Needed 4,000 times a year, this part closes the motor end of a gearbox housing and carries the unit that holds motor, input shaft and first pinion, so it decides how well the first gear pair meshes. Coordinates are across and up on the joint face, from the output axis height. The housing face is an octagon 126 wide and 171 high with M6 threads at ±36, ±78.5; ±55, 47; and ±55, -23, and 6 mm dowels, 8 mm proud, at -18, 78.5 and 18, -78.5. From the housing's opening a gutter 12.5 mm wide runs down to end round 0, -74.5, and a 0.5 mm gasket of the same outline lies between housing and cover. The input unit has a 64 mm nose, 22 mm long with an O-ring, centred at 0, 12, and four M8 bolts round it, 82 apart across and 102 up; a 32 mm locknut centred at 0, -26 reaches 5 mm past the joint, oil must drain at the bottom, and a 20 kg motor hangs 250 mm out.

The housing face and the input unit differ in size and centre height, so the cover is stepped: a 10 mm plate matches the housing face and a raised octagon, 30 mm from the joint, takes the input unit. Gravity casting in A356 gives this shape with little cutting.

The inside is hollowed to 56 mm radius about the nose centre. The locknut's far edge lies 38 + 16 = 54 mm from there, so it clears by at least 2 mm. A 7 mm floor remains round the 64 mm bore.

The upper dowel has a round hole. The lower one has a slot 7 mm long that points at the upper dowel, so scatter in their 161 mm spacing cannot jam the cover, yet it cannot turn. The M8 threads are 18 mm deep for aluminium. A boss at 74.5 mm below centre takes an M12 drain plug.

CAD program (CadQuery, mm):

```python
"""Input cover."""

from math import atan2, degrees, radians, tan
import cadquery as cq

DRAFT = 1.2
STOCK = 1.5
BLEND = 3
G7 = 0.02
M6_CLEAR = 6.6
CBORE_D = 10.5
SCREW_SEAT = 8
LEAD_ANGLE = 30
BORE_LEAD = 1.2
SIDE = 63
OCTAGON = ((SIDE, 61), (47, 85.5))
PLUG_D = 12
PLUG_L = 12
PLUG_SEAT_D = 20
DRAIN_Z = -74.5
DRILL_PAST = 3  # drilled depth beyond a thread or a reamed seat
INPUT_Z = 12
PLATE_T, COVER_T, STEP_OCTAGON, HOLLOW_R, COVER_FLOOR = 10, 30, ((SIDE, 42), (52, 61)), 56, 7
COVER_HOLES = [(s * y, z) for y, z in ((36, 78.5), (55, INPUT_Z + 35), (55, INPUT_Z - 35), (36, -78.5)) for s in (-1, 1)]
DOWELS, DOWEL = [(-18, 78.5), (18, -78.5)], (6, 16)
DOWEL_SLOT = 7  # the cover's lower seat is a slot toward the upper dowel, which alone sets the gears' centres
BOLT_GRID, BOLT_TAP = (82, 102), 18
FLANGE_D = 200
NOSE_D = 64


def octagon(corners):
    (a, b), (c, d) = corners
    return [(a, b), (c, d), (-c, d), (-a, b), (-a, -b), (-c, -d), (c, -d), (a, -b)]


def input_cover_casting():
    plate = (
        cq.Workplane("XY", origin=(0, 0, -STOCK))
        .polyline(octagon(OCTAGON))
        .close()
        .extrude(PLATE_T + STOCK, taper=DRAFT)
    )
    step = (
        cq.Workplane("XY", origin=(0, INPUT_Z, -STOCK))  # flush with the plate's sides
        .polyline(octagon(STEP_OCTAGON))
        .close()
        .extrude(COVER_T + 2 * STOCK, taper=DRAFT)
    )
    drain_boss = (
        cq.Workplane("XY", origin=(0, DRAIN_Z, PLATE_T))  # drain boss
        .circle(PLUG_SEAT_D / 2)
        .extrude(PLUG_L + STOCK - PLATE_T, taper=DRAFT)
    )
    floor, bore = COVER_T - COVER_FLOOR, NOSE_D / 2 - STOCK
    hollow = (
        cq.Workplane("XZ", origin=(0, INPUT_Z, 0))
        .polyline([(0, -STOCK), (HOLLOW_R + 1, -STOCK), (HOLLOW_R, floor), (bore, floor), (bore - 0.5, COVER_T + STOCK), (0, COVER_T + STOCK)])
        .close()
        .revolve(360, (0, 0), (0, 1))
        .edges(cq.selectors.RadiusNthSelector(-2))
        .fillet(2 * BLEND)
    )
    return plate.union(step).union(drain_boss).cut(hollow)


def dowel_slot():
    (x0, y0), (x1, y1) = DOWELS
    return (
        cq.Workplane("XY", origin=(x1, y1, 0))
        .slot2D(DOWEL_SLOT, DOWEL[0] + G7, degrees(atan2(y0 - y1, x0 - x1)))
        .extrude(DOWEL[1] / 2)
    )


cover = input_cover_casting().intersect(
    cq.Workplane("XY").box(FLANGE_D, FLANGE_D, COVER_T, centered=(True, True, False))
)
cover = (
    cover.copyWorkplane(cq.Workplane("XY", origin=(0, INPUT_Z, COVER_T)))
    # the bore, with the chamfer for a seal at its mouth
    .cskHole(NOSE_D, NOSE_D + 2 * BORE_LEAD * tan(radians(LEAD_ANGLE)), 2 * LEAD_ANGLE)
    # tapped holes, with their drilled run-on
    .rarray(*BOLT_GRID, 2, 2)
    .cboreHole(6.8, 8, BOLT_TAP, BOLT_TAP + DRILL_PAST)
)
cover = (
    cover.copyWorkplane(cq.Workplane("XY", origin=(0, 0, COVER_T)))
    .pushPoints(COVER_HOLES)
    .cboreHole(M6_CLEAR, CBORE_D, COVER_T - SCREW_SEAT)
    .pushPoints(DOWELS)
    .hole(DOWEL[0])
    .pushPoints([(0, DRAIN_Z)])
    .cboreHole(PLUG_D, PLUG_SEAT_D, COVER_T - PLUG_L)
    .cut(dowel_slot())
)

result = cover
```
